This insulating block carries the two charging strips of a self-docking robot, 48 V and 10 A, in damp air; the dock pushes on them with 80 N in all. The datum is the centre of the block's seat on a steel bulkhead, which has 5.5 mm holes at x = ±60, y = 0, a cable hole of 25 mm in the middle and another 37 mm below it that must stay free. Four brass posts at x = ±78, y = ±20 hold the strips, and two of them take the leads: each post has a shank of 10.08 mm, 12.5 long, and behind it a hexagon head 17 across flats and 8 high, which must not turn. The strips, 176 by 22, lie on the shanks' ends 36.5 from the bulkhead. A cover with an opening of 191 by 73 has its inner face at 31.5 and is held by M4 screws at x = ±100, y = ±32. Sixty a year.

Acetal insulates, takes up little water and holds threads, and milling from plate suits 60 a year. The block stands directly on the bulkhead, so the dock's push goes into steel.

From behind, two slots 18 mm wide and 24 deep take the posts' heads. With 17 mm across flats the heads cannot turn, and the leads run in the same slots. A pocket 56 mm wide joins the slots and opens downward, which drains them and keeps the lower cable hole free. The shanks press into 10 mm holes.

The front lies at 36.3 mm, 0.2 behind the posts' ends. The strips therefore clamp on brass, and creep of the plastic cannot loosen a contact. The front is 190 by 72 mm and passes the cover's opening. Behind it a base of 208 by 76 ends at 31.5 mm, where the cover rests, with four M4 threads. Two M5 threads behind hold the block.

The model, in CadQuery:

```python
"""Electrode block. Stands on the front bulkhead, so that the dock pushes on the chassis; two slots behind hold the posts' heads against turning, and take the leads."""

import cadquery as cq

SIDES = (1, -1)
PITCH = {3: 0.5, 4: 0.7, 5: 0.8, 6: 1, 8: 1.25}
SQUEEZED = 2
SHEET = 2.5
TUB_Y = 400
TUB_TOP = 364
DECK_Z = TUB_TOP + SQUEEZED
BULKHEAD_Y = TUB_Y + SHEET
COVER_WALL = 3
COVER_RINGS = [(140, 104, 424), (146, 112, 432), (160, 117, 437), (300, 127, 437), (DECK_Z - 0.5, 131, 421)]  # z, half width, y
STRIP = (176, 22, 4)
STRIP_PITCH = 40
STRIP_SCREW_X = 78
STRIP_FACE = 443
ELECTRODE, ELECTRODE_SLOT, ELECTRODE_POCKET, ELECTRODE_SCREW_X = (190, 72), (180, 18, 24), 56, 60
ELECTRODE_BASE, FACE_SCREW = (208, 76), (100, 32)  # four screws beside the strips hold the cover's face on the block
CONTACT_D = 10
CONTACT_PROUD = 0.2
CONTACT_L = STRIP_FACE - STRIP[2] - BULKHEAD_Y - ELECTRODE_SLOT[2]
ELECTRODE_T = ELECTRODE_SLOT[2] + CONTACT_L - CONTACT_PROUD
ELECTRODE_STEP = COVER_RINGS[3][2] - COVER_WALL - BULKHEAD_Y


def four(x, y):
    return [(a * x, b * y) for a in SIDES for b in SIDES]


def drilled(places, d, depth):
    """The cutter for a hole down from each of the places."""
    return places.circle(d / 2).extrude(-depth)


def tapped(places, d, depth):
    """The cutter for a blind thread down from each of the places, drilled four pitches deeper."""
    return drilled(places, d, depth).union(drilled(places, d - PITCH[d], depth + 4 * PITCH[d]))


block = (
    cq.Workplane("XY")
    .box(*ELECTRODE, ELECTRODE_T, centered=(True, True, False))
    .edges("|Z")
    .fillet(6)
)
base = (
    cq.Workplane("XY")
    .box(*ELECTRODE_BASE, ELECTRODE_STEP, centered=(True, True, False))
    .edges("|Z")
    .fillet(3)
)
block = block.union(base)

face_screws = cq.Workplane("XY", origin=(0, 0, ELECTRODE_STEP)).pushPoints(four(*FACE_SCREW))
block = block.cut(tapped(face_screws, 4, 10))

slots = (
    cq.Workplane("XY")
    .pushPoints([(0, s * STRIP_PITCH / 2) for s in SIDES])
    .slot2D(*ELECTRODE_SLOT[:2])
    .extrude(ELECTRODE_SLOT[2])
)
# open below, where it drains and keeps the lower cable hole free
pocket = (
    cq.Workplane("XY")
    .box(ELECTRODE_POCKET, ELECTRODE_BASE[1], ELECTRODE_SLOT[2], centered=(True, False, False))
    .translate((0, STRIP_PITCH / 2 - ELECTRODE_BASE[1], 0))
)
block = block.cut(slots).cut(pocket)

contacts = cq.Workplane("XY", origin=(0, 0, ELECTRODE_T)).pushPoints(four(STRIP_SCREW_X, STRIP_PITCH / 2))
block = block.cut(drilled(contacts, CONTACT_D, ELECTRODE_T))

back_screws = cq.Workplane("back").pushPoints([(s * ELECTRODE_SCREW_X, 0) for s in SIDES])
block = block.cut(tapped(back_screws, 5, 16))

result = block
```
